A hub joins a turntable's drum to its spindle, and centres the lift-off vial rack above it.

- Datum: the hub's underside, z = 0, which stands on a spindle collar 16 across.
- Spindle: 11.98 across, ending at z = 22. It has a flat 0.5 deep from z = 4 to 14.
- The drum's lid is 3.04 thick, with its underside at z = 25 and a bore of 18.2. Three countersunk M3 x 8 screws hold it from above, at radius 16. It must go back one way only.
- The rack lies on the lid. Its centre pin, 11.94 across, reaches down to z = 25.5 and must be guided on the axis.
- Torque: 1.2 N m, 2 N m at peak.
- The drum comes off for service; the hub stays.
- Room: inside a drum of 111 bore.
- 200 a year.

Drum and rack must both run true to the spindle. So bore, top face and boss are turned in one chucking, from aluminium 6061-T6, which is strong enough and quick to cut.

The body is 40 across and 25 high. An 18 mm boss on top, 2.8 high, centres the lid with 0.1 mm all round, and stays 0.2 below the lid's top so that the rack lies on the lid. The 12 mm bore runs right through. Above the spindle's end it is free, and the rack's pin finds it with 0.03 mm a side; a small chamfer leads it in.

An M5 set screw at z = 9 bears on the flat. At 5.5 mm radius, 2 N m is about 360 N there. Three M3 threads, 7 deep, stand at 70, 180 and 300 degrees. These uneven angles let the lid fit one way only. Each screw carries 2,000 / 16 / 3 = 42 N at peak.

The model, in OpenSCAD:

```openscad
// Table hub. Its boss centres the drum, and the top of its bore the rack.

$fn = 96;
eps = 0.01;

PITCH = 0.5;  // M3
HUB_D = 40;
HUB_L = 25;
HUB_BOSS = [18, 2.8];  // diameter, height
HUB_SCREW_R = 16;
HUB_SET = 9;
HUB_TAP = 7;
HUB_MOUTH = 0.3;
HUB_EDGE = 0.5;
SHAFT_D = 12;

HUB_HOLES = [70, 180, 300];  // uneven, so that the drum fits one way

boss = HUB_BOSS[0];
top = HUB_L + HUB_BOSS[1];

module body() {
    rotate_extrude()
        polygon([
            [SHAFT_D / 2 + HUB_MOUTH, 0],
            [HUB_D / 2 - HUB_EDGE, 0],
            [HUB_D / 2, HUB_EDGE],
            [HUB_D / 2, HUB_L - HUB_EDGE],
            [HUB_D / 2 - HUB_EDGE, HUB_L],
            [boss / 2, HUB_L],
            [boss / 2, top - HUB_EDGE],
            [boss / 2 - HUB_EDGE, top],
            [SHAFT_D / 2 + HUB_MOUTH, top],
            [SHAFT_D / 2, top - HUB_MOUTH],
            [SHAFT_D / 2, HUB_MOUTH]
        ]);
}

// Blind tapped holes, drilled three pitches deeper than their thread.
module tap(d, depth) {
    translate([0, 0, -depth])
        cylinder(d = d, h = depth + eps);
    translate([0, 0, -depth - 3 * PITCH])
        cylinder(d = d - PITCH, h = depth + 3 * PITCH + eps);
}

difference() {
    body();

    translate([0, 0, HUB_SET])
        rotate([0, 90, 0])
            cylinder(d = 5, h = HUB_D);

    for (angle = HUB_HOLES)
        rotate([0, 0, angle])
            translate([HUB_SCREW_R, 0, HUB_L])
                tap(3, HUB_TAP);
}
```
